On a foam cutter's vertical slider, a strip of 1.2 mm PVC 30 mm wide, this part must spread the load of a 0.5 N bow that hangs about 45 mm in front. Measured from the slider's upper end and centre line, a 10 mm square clamp bar stands out at 6.5 mm and must not turn on its M3 screw; an M2 peg screw passes at 10 mm down and 8 mm right, and a cord at 6 mm down and 9.5 mm right. A lead clip needs an M3 screw at 46 mm down and 20.5 mm left, and an opening in the slider from 41 to 53 mm down and 3 to 11 mm right must stay free. From 46 mm down, a fixed rail passes 4 mm in front of the slider. Ten a year.

The thin strip would flex under the clamp bar. A PVC plate 3 mm thick is (3 / 1.2)³ = 16 times as stiff, cements well to the PVC slider, and still passes 1 mm behind the rail.

The main part covers 40 x 30 mm. A wing, 12 mm high, reaches out to 34 mm left for the clip and ends 2 mm right of centre, so the opening stays free. The clip's screw is countersunk, since a raised head would hit the rail.

A seat 1 mm deep and 10.1 mm wide keeps the square bar from turning. It is open at the top edge and runs 3 mm past the bar, so the cutter's 3 mm corner radii stay clear of the bar's sharp corners.

Seat, holes and outline are milled from sheet in one set-up.

The part in CadQuery (millimetres):

```python
"""Slider plate."""

import cadquery as cq

SUNK_HEAD = {2: 4.48, 3: 6.72}  # ISO 10642
CLEAR = {2: 2.2, 2.5: 2.7, 3: 3.4}
TRUNK_W = 30
Y_PEG, PEG_Y, CLAMP_AT = 10, 8, 6.5
TAIL_D, TAIL_AT = 1.5, (-4, 1.5)  # from the peg: here a cord's tail comes out, to be pulled taut and clamped under the peg screw's washer
PLATE_L, PLATE_T = 40, 3  # carries the bow's moment from the leg clamp out to the slider's hooks
PLATE_R, SEAT_DEEP, SEAT_PLAY = 3, 1, 0.1  # a shallow seat clocks the leg clamp
WING_W, WING_FROM, WING_TO, WING_CLIP = 12, -34, 2, -30  # the plate's wing, and on it the heater pair's clip
BLOCK = 10  # section of the leg clamp, the square bar in the seat
CLIP_REACH = 9.5
Y_PEG_HOLES = [(Y_PEG, PEG_Y, CLEAR[2]), (Y_PEG + TAIL_AT[0], PEG_Y + TAIL_AT[1], TAIL_D)]
Y_SLIDER_HOLES = [(CLAMP_AT, 0, CLEAR[3]), *Y_PEG_HOLES]
WING_SCREW = (PLATE_L + WING_W / 2, WING_CLIP + CLIP_REACH)
PLATE_OUTLINE = [(0, -TRUNK_W / 2), (0, TRUNK_W / 2), (PLATE_L, TRUNK_W / 2), (PLATE_L, WING_TO), (PLATE_L + WING_W, WING_TO), (PLATE_L + WING_W, WING_FROM), (PLATE_L, WING_FROM), (PLATE_L, -TRUNK_W / 2)]
SEAT_L, SEAT_W = CLAMP_AT + BLOCK / 2 + PLATE_R, BLOCK + SEAT_PLAY

inner_corners = cq.selectors.BoxSelector((PLATE_L - 1, -TRUNK_W / 2 - 1, 0), (PLATE_L + 1, WING_TO + 1, PLATE_T))
seat = (
    cq.Workplane("XY", origin=(0, 0, PLATE_T - SEAT_DEEP))
    .rect(2 * SEAT_L, SEAT_W)
    .extrude(SEAT_DEEP)
    .edges("|Z")
    .fillet(PLATE_R)
)

plate = (
    cq.Workplane("XY")
    .polyline(PLATE_OUTLINE)
    .close()
    .extrude(PLATE_T)
    .edges(inner_corners)
    .fillet(PLATE_R)
    .cut(seat)
)
for x, y, d in Y_SLIDER_HOLES:
    plate = plate.copyWorkplane(cq.Workplane("XY", origin=(x, y, PLATE_T))).hole(d)
plate = plate.copyWorkplane(cq.Workplane("XY", origin=(*WING_SCREW, PLATE_T))).cskHole(CLEAR[3], SUNK_HEAD[3], 90)

result = plate
```
